Over the upward outlet of a pool robot's pump, a guard must stop a 12 mm test finger and let 11.5 m³/h of water through. It drops into a round recess, 64.3 mm across; take that recess's floor as zero height. Below it the bore narrows to 56.8 mm at a lip, whose underside is at -8.2 mm, and then widens to 58 mm. On the robot's left a radial slot 3.5 mm wide, which ends 30.9 mm from the axis, is sunk 2.2 mm into the recess's floor. The impeller turns below -13.5 mm. The collar round the recess rises to 4.2 mm at the axis and slopes forward by 5 degrees. The jet pushes the guard upward with about 5 N and tries to turn it. Sun and chlorinated water reach it daily. It has to go in by hand within seconds, 20,000 times a year.

Two rings and six spokes leave gaps about 8 to 9 mm wide and a centre hole of about 11.5 mm at most, all under 12 mm, though a test finger's tapered tip may still touch the hub. Some 1,650 mm² stays open, so the water leaves at about 1.9 m/s. The bars are 2.6 mm wide at their foot but nearly 10 mm deep, which makes them stiff without blocking much flow.

ASA stands the sun, and one injection moulding includes the fastening. Three tabs, 10 mm wide, reach through the bore and snap 0.45 mm under its lip. Going in, each bends by 1.5 x 1.2 x 0.45 / 8.3² = 1.2% strain, which ASA takes. A 3 mm key in the slot stops the swirl from turning the grille. The top is cut at the collar's 5 degrees and stands just over 1 mm above it.

CAD program (CadQuery, mm):

```python
"""Grille.  Three tabs snap under the duct's lip, and a key keeps the jet from turning it.
The origin is on the bore's axis at the foot of the bars, 4.4 below the recess's floor; X points forward, Y to the left, Z up."""

import cadquery as cq

GRILLE_TILT = 5
GRILLE_D, GRILLE_Z, GRILLE_SEAT, GRILLE_TOP, SPOKES = 64, 225.6, 230, 235.4, 6
GRILLE_LIP_D, GRILLE_LIP_Z, GRILLE_KEY = 56.8, 221.8, 3


def turned(points):
    """A profile of (radius, z) points, revolved."""
    return cq.Workplane("XZ").polyline(points).close().revolve(360, (0, 0), (0, 1))


GRILLE_TAB_R, GRILLE_BORE_R = GRILLE_LIP_D / 2 - 0.15, GRILLE_LIP_D / 2 - 1.35


def grille_bowl():
    """The room of the grille's rings and spokes."""
    seat = GRILLE_SEAT - GRILLE_Z
    return turned([(0, 0), (GRILLE_BORE_R - 3, 0), (GRILLE_BORE_R, seat), (GRILLE_BORE_R + 1, seat), (GRILLE_BORE_R + 1, 20), (0, 20)])


r, tab_r, bore_r, high = GRILLE_D / 2, GRILLE_TAB_R, GRILLE_BORE_R, GRILLE_TOP - GRILLE_Z + 4
barb, seat = GRILLE_LIP_Z - GRILLE_Z - 0.1, GRILLE_SEAT - GRILLE_Z

tab = turned([(bore_r + 0.3, barb - 2.2), (tab_r - 0.3, barb - 2.2), (tab_r + 0.6, barb - 0.5), (tab_r + 0.6, barb), (tab_r, barb), (tab_r, seat),
              (bore_r, seat)])
tab = tab.intersect(
    cq.Workplane(cq.Plane((0, 0, seat), (1, 0, 0), (0, 0, -1)))
    .center(r / 2, 0)
    .rect(r, 10)
    .extrude(seat + 10, taper=1)
)

spoke = (
    cq.Workplane("XY")
    .center((6.8 + r - 2) / 2, 0)
    .rect(r - 2 - 6.8, 2.6)
    .extrude(high, taper=1.2)
    .intersect(grille_bowl())
)

key = cq.Workplane("XY").box(GRILLE_KEY, 30.5 - bore_r - 0.3, 1.8, centered=(True, False, False)).translate((0, bore_r + 0.3, seat - 1.8))

over_grille = (
    cq.Workplane("XY")
    .box(120, 120, 30, centered=(True, True, False))
    .rotate((0, 0, 0), (0, 1, 0), GRILLE_TILT)
    .translate((0, 0, GRILLE_TOP - GRILLE_Z))
)

grille = turned([(bore_r, seat), (r, seat), (r - 0.2, high), (bore_r + 0.2, high)])
for mid in (6.8, 17.6):
    grille = grille.union(turned([(mid - 1.3, 0), (mid + 1.3, 0), (mid + 1, high), (mid - 1, high)]))
for k in range(SPOKES):
    grille = grille.union(spoke.rotate((0, 0, 0), (0, 0, 1), 360 * k / SPOKES))
for angle in (30, 150, 270):
    grille = grille.union(tab.rotate((0, 0, 0), (0, 0, 1), angle))
grille = grille.union(key).cut(over_grille)

result = grille
```
